A conductor must bring 455 A, and 11.4 kA for 2 s in a fault, from the inner end of a transformer's foil coil up to a bolted link; 1,500 a year, in oil. Heights count from the foil's lower edge and distances forward from the conductor's middle plane at the foil: the foil is 350 mm high and is welded to it over that whole height, the coil's end insulation stops at 360, and a steel clamp stands in the way from 395 to 495, reaching 40.5 forward. Wooden beams brace the conductor at 445, and the link, 40 mm wide, lies with its back 55.5 forward and takes an M12 bolt at 551. The conductor from the coil's outer end, also 40 x 5 mm, steps forward through the same gap between coil and clamp, its top at 370.5, and rises again with its back 68.5 forward.

The conductor has to step round the clamp. It runs straight up the foil, turns forward at 381 mm, in the 35 mm gap between coil and clamp, then rises again 53 mm further out. Its back passes the clamp with 10 mm of oil between. The step itself lies 8 mm above the outer end's conductor and 11.5 mm below the clamp.

Copper busbar of 40 x 5 mm has 200 mm²: 2.3 A/mm² in service. In a fault, 57 A/mm² for 2 s warms it by about 57² x 2 / 165 = 39 K. Being thin, it adds only 5 mm to the coil's build.

The lower leg starts at the foil's lower edge, so that every part of the foil's height feeds it directly. The top ends at 571 mm, which makes a lap of 40 x 40 mm with a 13.5 mm hole in its middle.

Two bends with 5 mm inside radius, one bar thickness, are made on a bar bender. One piece has no joint to heat up in the oil.

CAD program (build123d, mm):

```python
"""Start bar. A 40 x 40 lap with one M12 bolt takes the link.

Drawn at its place in the transformer: the foil's lower edge is at z = 272, the bar's middle plane at the foil is at y = -109.5, and forward is -y.
"""

from build123d import *

SIDES = (-1, 1)
CLEAR = {5: 5.5, 6: 6.6, 8: 9, 10: 11, 12: 13.5, 16: 17.5, 20: 22}
BASE_H = 80
PLATE = 5
CUSHION_SET = 8
FLOOR_Z = BASE_H + PLATE
PACKETS = ((130, 49), (120, 65), (105, 78), (90, 86), (70, 94), (50, 99))
WINDOW_H = 410
FOOT_T = 15
FOOT_PAD_T = 4
YOKE_H = PACKETS[0][0]
FOOT_Z = FLOOR_Z + CUSHION_SET
LOW_YOKE_Z = FOOT_Z + FOOT_T + FOOT_PAD_T + YOKE_H / 2
TOP_YOKE_Z = LOW_YOKE_Z + WINDOW_H + YOKE_H
CORE_MID = (LOW_YOKE_Z + TOP_YOKE_Z) / 2
COIL_STRAIGHT = 76
COIL_H = 370
LV_H = 350
LV_IN = 69
COIL_TOP = CORE_MID + COIL_H / 2
BAR_W = 40
BAR_T = 5
BAR_R = 5
START_Y = -COIL_STRAIGHT / 2 - LV_IN - BAR_T / 2
START_RISE_Y = -162.5
START_JOG_Z = COIL_TOP + 21
LINK_BOLT_Z = 823


def outline(corners, plane=Plane.XY):
    """A closed sketch through (u, v) corners; a third number rounds that corner."""
    with BuildSketch(plane) as sketch:
        with BuildLine():
            Polyline([corner[:2] for corner in corners], close=True)
        make_face()
        for u, v, radius in (corner for corner in corners if len(corner) == 3):
            fillet(sketch.vertices().sort_by_distance((u, v, 0))[0], radius)
    return sketch.sketch


def strip_section(path, thickness, radius):
    """The edge view, in the y-z plane, of a strip bent along a middle line with one inside radius."""
    points = [Vector(*point) for point in path]
    ways = [(b - a).normalized() for a, b in zip(points, points[1:])]
    sides = {side: [] for side in SIDES}
    for point, before, after in zip(points, [ways[0], *ways], [*ways, ways[-1]]):
        across = Vector(0, 0, 1).cross(before + after) / (1 + before.dot(after))
        turn = before.cross(after).Z
        for side in SIDES:
            corner = point + across * (side * thickness / 2)
            bend = [radius + thickness * (side * turn < 0)] if abs(turn) > 0.01 else []
            sides[side].append((corner.X, corner.Y, *bend))
    return outline(sides[-1] + sides[1][::-1], Plane.YZ)


def coil_bar_path(y, jog_z, rise_y, lap_z):
    """Welded across the whole foil, and cranked out round the upper clamp."""
    return [(y, CORE_MID - LV_H / 2), (y, jog_z), (rise_y, jog_z), (rise_y, lap_z + BAR_W / 2)]


START_PATH = coil_bar_path(START_Y, START_JOG_Z, START_RISE_Y, LINK_BOLT_Z)


def coil_bar(path):
    with BuildPart() as part:
        extrude(strip_section(path, BAR_T, BAR_R), BAR_W / 2, both=True)
    return part.part


with BuildPart() as part:
    add(coil_bar(START_PATH))
    with Locations(Plane.XZ), Locations((0, LINK_BOLT_Z)):
        Hole(CLEAR[12] / 2)

result = part.part
```
